Job: clamp the outer ring of a ball screw's bearing into its housing, and centre the coupling housing that follows. Quantity: 3,000 a year.

All positions are from the housing's rear face and the screw's axis. The bearing sits in a 34 mm H7 seat, its outer ring 1.5 mm below the face. Four M3 threads, 7.5 mm deep, lie at (±14.5, ±14.5). The coupling housing bolts to the same face and has a 48 mm H7 recess, 5 mm deep. Behind that it is 47.5 mm wide.

Inside turn the bearing's inner ring, 19 mm, and a locknut of 18 mm. A 30 mm coupling hub starts 6.5 mm behind the face.

The screw pulls or pushes with 375 N, and an end stop adds blows of about 1.4 kN toward the rear.

The clamp must bear on the bearing whatever the tolerances do. The lip is therefore 2 mm long for a 1.5 mm recess, and the flange stands 0.5 off the housing.

Four M3 at 0.8 N m give about 4 x 1.33 = 5.3 kN, well above the 1.4 kN blow, so the bearing does not lift.

- The lip is 33.94 across and enters the bearing's seat.
- The flange is 47.96 across and 4 thick. It fills the coupling housing's recess and stops 0.5 short of its floor.
- The 26 mm bore clears locknut and inner ring.
- Four 3.4 mm holes leave 1.8 mm of metal to the rim.

Lip and flange line up two housings, so both are turned in one chucking, from free-cutting steel. The holes are drilled in a jig, and the part is blackened.

CAD program (build123d, mm):

```python
"""Bearing retainer. x = 0 is the flange's front face, 0.5 behind the housing's rear face; x runs to the rear."""

import math
from collections import namedtuple
from build123d import *

PITCH = {2.5: 0.45, 3: 0.5, 4: 0.7, 5: 0.8, 6: 1}  # ISO 261 coarse
TAP_DRILL = {2.5: 2.05, 3: 2.5, 4: 3.3, 5: 4.2, 6: 5}
DRILL_POINT = 140
Bore = namedtuple("Bore", "kind d depth seat lead through", defaults=(None, 0, False))


def four(y, v):
    return [(a * y, b * v) for a, b in ((1, 1), (-1, 1), (-1, -1), (1, -1))]


BEARING_SEAT = Bore("flat", 34, 23.5, lead=0.5)  # H7
RETAINER_SCREWS = four(14.5, 14.5)
FIXED_W = 20
RETAINER_D, RETAINER_T, RETAINER_BORE, RETAINER_LIP_D = 47.96, 4, 26, 33.94
STOP_T = 2
RETAINER_GAP = 0.5
RETAINER_LIP = BEARING_SEAT.depth - STOP_T - FIXED_W + RETAINER_GAP
RETAINER_HOLE = Bore("drill", 3.4, RETAINER_T, through=True)


def half_section(points, plane=Plane.XY):
    """Half the section of a round piece: (x, radius), or (radius, z) on Plane.XZ."""
    with BuildSketch(plane) as half:
        with BuildLine():
            Polyline(*points, close=True)
        make_face()
    return half.sketch


def drilled_depth(hole):
    """How far the drill's full diameter goes: past a blind thread by two pitches, past a reamer by 1."""
    return hole.depth + (0 if hole.through else {"tap": 2 * PITCH.get(hole.d, 0), "ream": 1}.get(hole.kind, 0))


def drill_size(hole):
    return {"tap": TAP_DRILL.get(hole.d), "ream": round(hole.d - 0.2, 1)}.get(hole.kind, hole.d)


def point_length(d):
    return d / 2 / math.tan(math.radians(DRILL_POINT / 2))


def cut_holes(hole, places, outward):
    """Sinks the hole into the part at each place; outward is the normal of the face that it enters."""
    mouth, core, end = (hole.seat or (hole.d,))[0] / 2, drill_size(hole), drilled_depth(hole)
    wall = [(0, 0), (mouth + hole.lead, 0)] + [(mouth, -hole.lead)] * bool(hole.lead)
    if hole.seat:
        wall += [(mouth, -hole.seat[1]), (hole.d / 2, -hole.seat[1])]
    wall += [(hole.d / 2, -hole.depth)]
    if end > hole.depth:
        wall += [(core / 2, -hole.depth), (core / 2, -end)]
    wall += [(0, -end - (0 if hole.through or hole.kind == "flat" else point_length(core)))]
    cutter = Solid.revolve(half_section(wall, Plane.XZ).face(), 360, Axis.Z)
    with Locations(*[Plane(at, z_dir=outward) for at in places]):
        add(cutter, mode=Mode.SUBTRACT)


def on_end(x, spots):
    return [(x, y, v) for y, v in spots]


r, lip, bore = RETAINER_D / 2, RETAINER_LIP_D / 2, RETAINER_BORE / 2
with BuildPart() as retainer:
    revolve(half_section([(-RETAINER_LIP, bore), (-RETAINER_LIP, lip - 0.3), (-RETAINER_LIP + 0.3, lip), (0, lip), (0, r), (RETAINER_T - 0.5, r), (RETAINER_T, r - 0.5), (RETAINER_T, bore)]), Axis.X)
    cut_holes(RETAINER_HOLE, on_end(RETAINER_T, RETAINER_SCREWS), (1, 0, 0))

result = retainer.part
```
